Each of nine stator teeth needs a cap at both ends that keeps its coil off the iron: 1.8 million a year. Heights are from the stack's end face, radii from the motor's axis.

The tooth is 5.6 mm wide between a tip at radius 17.9 and a yoke at 24.4. Over the last 2.1 mm of the stack the iron is cut back 0.8 mm along the slot and has no tips; your part restores the full outline there. A 0.2 mm film lines the slot and must overlap the plastic.

The coil is 0.566 mm wire, 80 turns, between radius 18.1 and 24.2, building 4.5 mm high at the yoke and 3.5 mm at the tip. Its two ends rise at radius 24.8, 2.1 mm either side of the tooth's middle, into a 0.8 mm circuit board that rests on the cap, and end 0.4 mm above it. The board has a 1.5 mm locating hole at radius 25.1.

Stay between radius 17 and 27, and within 20° either side. Where two teeth meet, a round tongue, 1.2 mm across at radius 26.8, slides lengthwise into its groove once the teeth are wound: keep clear of it. The coil sees 340 V and about 120 °C, and is potted later.

PPS with 40% glass stands the winding's heat and fills thin walls, and a two-plate mould suits the count. The mould parts at the face that lies on the stack.

The wire bends over a saddle 0.9 mm high with 0.8 mm corners. It is 6 mm wide, the tooth plus a film on each side, so the coil runs straight from film to plastic.

Two cheeks hold the layers. The inner one is 4.5 mm high, which covers saddle and coil at the tip (4.4 mm). The outer one is 5.6 mm, which covers saddle and coil (5.4 mm) and gives the board its seat.

A skirt 0.77 mm thick goes 2.07 mm down into the cut-back iron. The film ends over plastic there, not at a bare edge.

Two 0.7 mm slots hold the wire ends sideways under their holes. Along the radius the slots are open, and only the wire's own bend sets its place. The board's 0.9 mm holes leave it 0.17 mm either way, so a forming tool must set the ends to radius 24.8 before the board goes on. A 1.2 mm peg, 1.7 mm long, finds the board before the wires do. The same moulding serves both ends of the tooth.

CAD program (CadQuery, mm):

```python
"""Insulator. Caps one end of a tooth: a saddle for the wire between two cheeks, a skirt down into both slots, and a peg for the board."""

import math
import cadquery as cq

SIDE = 60
HALF = SIDE / 2
REAR_SPIGOT = 56
TEETH = 9
TOOTH_PITCH = 360 / TEETH
SHRINK = 0.1  # the frame goes on at 200 C, and still grips at 100 C, when it has grown 0.05 more than the iron
STATOR_D = REAR_SPIGOT + SHRINK
STATOR_BORE = 34
SHEET = 0.35
TOOTH_W = 5.6
TIP_ROOT = 17.9
TIP_EDGE = (17.1, 5)
YOKE_X = 24.4
YOKE_FLAT = 7.4
YOKE_JOINT_R = 24.8
TONGUE_AT = 26.8
TONGUE_R = 0.6
SLOT_CORNER = 0.4
END_SHEETS = 6
SKIRT_L = END_SHEETS * SHEET
SKIRT_T = 0.8
SKIRT_PLAY = 0.03
LINER_T = 0.2
SADDLE_H = 0.9
SADDLE_R = 0.8
CHEEK_IN = 17.1
CHEEK_OUT = 26
CHEEK_R = 26.6
CHEEK_IN_W = 12.4  # each cheek is up to 0.3 a side narrower than the coil beside it
CHEEK_OUT_W = 14.6
CHEEK_IN_H = 4.5
CHEEK_OUT_H = 5.6
CHEEK_PLAY = 0.12  # to the slot's middle
TAIL_SLOT = 0.7  # holds a coil's end sideways under its hole in the board; open along the radius
BOARD_PEG = (25.1, 0)
BOARD_PEG_D = 1.2
BOARD_PEG_L = 1.7  # the pegs enter the board before the coils' ends do
COIL_IN = TIP_ROOT + LINER_T
COIL_OUT = YOKE_X - LINER_T
COIL_CORE_W = TOOTH_W + 2 * LINER_T
TAIL_AT = (24.8, 2.1)
PLASTIC_DRAFT = 1


def polar(radius, angle):
    return radius * math.cos(math.radians(angle)), radius * math.sin(math.radians(angle))


def turn(point, angle):
    (x, y), (c, s) = point, polar(1, angle)
    return x * c - y * s, x * s + y * c


def slope(angle):
    return math.tan(math.radians(angle))


def rounded(corners):
    """A polygon through (x, y) or (x, y, fillet radius)."""
    sketch = cq.Sketch().polygon([c[:2] for c in corners + corners[:1]])
    for x, y, *radius in corners:
        if radius and radius[0]:
            sketch.vertices(cq.selectors.NearestToPointSelector((x, y, 0))).fillet(radius[0]).reset()
    return sketch


YOKE_JOINT = polar(YOKE_JOINT_R, TOOTH_PITCH / 2)
YOKE_SLOPE = math.degrees(math.atan2(YOKE_X - YOKE_JOINT[0], YOKE_JOINT[1] - YOKE_FLAT))


def mirrored(half):
    return rounded([(x, -y, *r) for x, y, *r in half] + half[::-1])


def beside_slot(radius, by):
    """A point so far from the slot's middle, on the tooth's side."""
    return turn((radius, -by), TOOTH_PITCH / 2)


def tooth_outline(cut_back=0):
    """One tooth along +x with its share of the yoke; cut back, it has no tips and leaves room for the skirt."""
    flank, yoke, start = TOOTH_W / 2 - cut_back, YOKE_X + cut_back, STATOR_BORE / 2 - 2
    tip = [(start, flank)] if cut_back else [(start, TIP_EDGE[1]), TIP_EDGE, (TIP_ROOT, flank, SLOT_CORNER)]
    joint = YOKE_JOINT_R + cut_back / polar(1, YOKE_SLOPE - TOOTH_PITCH / 2)[0]
    blank = mirrored([*tip, (yoke, flank, SLOT_CORNER), (yoke, YOKE_FLAT + cut_back * slope(YOKE_SLOPE / 2)), beside_slot(joint, 0), beside_slot(HALF + 1, 0)])
    return blank.circle(STATOR_D / 2, mode="i").circle(STATOR_BORE / 2, mode="s").clean()


def insulator_plan(half):
    """An outline that is symmetric about the tooth, kept clear of the bore, the frame and the next tooth."""
    shape, share = mirrored(half), mirrored([beside_slot(CHEEK_IN - 3, CHEEK_PLAY), beside_slot(HALF, CHEEK_PLAY)])
    return shape.face(share, mode="i").circle(CHEEK_R, mode="i").circle(CHEEK_IN, mode="s").clean()


def inner_cheek():
    return insulator_plan([(CHEEK_IN - 2, CHEEK_IN_W / 2), (COIL_IN, CHEEK_IN_W / 2)])


def outer_cheek():
    return insulator_plan([(COIL_OUT, CHEEK_OUT_W / 2), (CHEEK_OUT, CHEEK_OUT_W / 2)])


def yoke_flange():
    """It stays inside the tongue, so that the wound teeth slide together."""
    return insulator_plan([(COIL_OUT, CHEEK_OUT_W / 2), beside_slot(YOKE_JOINT_R - LINER_T, 0), beside_slot(TONGUE_AT - TONGUE_R - 0.2, 0),
                           (CHEEK_OUT, CHEEK_OUT_W / 2)])


skirt = (
    tooth_outline()
    .face(insulator_plan([(0, HALF), (HALF, HALF)]), mode="i")
    .face(tooth_outline(SKIRT_T - SKIRT_PLAY), mode="s")
    .clean()
)
pillars = outer_cheek().push([(TAIL_AT[0], s * TAIL_AT[1]) for s in (1, -1)]).rect(4, TAIL_SLOT, mode="s").reset()
peg = cq.Solid.makeCone(BOARD_PEG_D / 2, BOARD_PEG_D / 2 - 0.15, BOARD_PEG_L, cq.Vector(*BOARD_PEG, CHEEK_OUT_H))

insulator = (
    cq.Workplane("XY", origin=(COIL_IN - 0.1, 0, 0))
    .box(COIL_OUT - COIL_IN + 0.2, COIL_CORE_W, SADDLE_H, centered=(False, True, False))
    .edges("|X and >Z")
    .fillet(SADDLE_R)
    .union(cq.Workplane("XY").placeSketch(inner_cheek()).extrude(CHEEK_IN_H, taper=PLASTIC_DRAFT / 2))
    .union(cq.Workplane("XY").placeSketch(yoke_flange()).extrude(SADDLE_H))
    .union(cq.Workplane("XY", origin=(0, 0, SADDLE_H)).placeSketch(pillars).extrude(CHEEK_OUT_H - SADDLE_H, taper=PLASTIC_DRAFT))
    .union(cq.Workplane("XY").placeSketch(skirt).extrude(-(SKIRT_L - SKIRT_PLAY)))
    .union(cq.Workplane(obj=peg))
)

result = insulator
```
